Engine and alternator of a generator set stand on rubber mounts above a fuel tank, and three of the cross bearers that carry them are alike, so 450 are needed a year. With y from the centre line and z from the ground, a bearer spans 1908 mm between the skid's webs, has its top at z = 480 and must stay clear of the tank's top at z = 340; two mounts sit on it at y = ±470, each with a base 120 wide and 190 long and two M12 bolts 150 apart across the set. Each mount may bring up to its rated 900 kg, or 8.8 kN, with vibration, and once the skid is welded nobody can reach the bearer's underside.

Only 140 mm of height is free over the tank, and the bearer uses 130 of it. It is a channel, legs down, laser-cut and folded from 8 mm S235, then welded between the webs and painted.

Each mount stands 484 mm from a web, so the bending is 8800 × 484 = 4.3 kN m. With a section modulus of about 68,000 mm³ at the legs' edges, that makes 63 MPa, which leaves a wide margin for vibration. The middle sags by about 1.4 mm, and the 10 mm gap to the tank stays open.

The channel is 200 wide. Its bends take 20 mm on each side, and the 160 between them lets the mount's 120 mm base lie flat.

The four M12 holes are tapped straight into the 8 mm top, because loose nuts couldn't be held from below. The threads are masked when the skid is painted.

The model, in CadQuery:

```python
"""Mount bearer. A cross bearer with tapped holes, listed by thread; z = 0 is its top."""

import cadquery as cq


def about(size, middle=0):
    """The two ends of a size that is centred on a place."""
    return middle - size / 2, middle + size / 2


WIDTH = 2120
HALF = WIDTH / 2
SKID_T = 6
RECESS = 100  # the web stands back from the side
WEB_OUT = HALF - RECESS
WEB_IN = WEB_OUT - SKID_T
BEARER_W, BEARER_H, BEARER_T = 200, 130, 8
MOUNT_Y = 470
MOUNT_PITCH = 150
MOUNT_BOLTS = [(0, v) for y in about(2 * MOUNT_Y) for v in about(MOUNT_PITCH, y)]


def channel(width, height, length, radius):
    """A block along Y, from the foot of the bearer up, with its two long top edges rounded."""
    return (
        cq.Workplane("XY", origin=(0, 0, -BEARER_H))
        .box(width, length, height, centered=(True, True, False))
        .edges("|Y and >Z")
        .fillet(radius)
    )


tapped = {12: MOUNT_BOLTS}

bearer = channel(BEARER_W, BEARER_H, 2 * WEB_IN, 2.5 * BEARER_T).cut(
    channel(BEARER_W - 2 * BEARER_T, BEARER_H - BEARER_T, 2 * WEB_IN, 1.5 * BEARER_T)
)
for thread, holes in tapped.items():
    bearer = bearer.cut(cq.Workplane("XY").pushPoints(holes).circle(thread / 2).extrude(-BEARER_T))

result = bearer
```
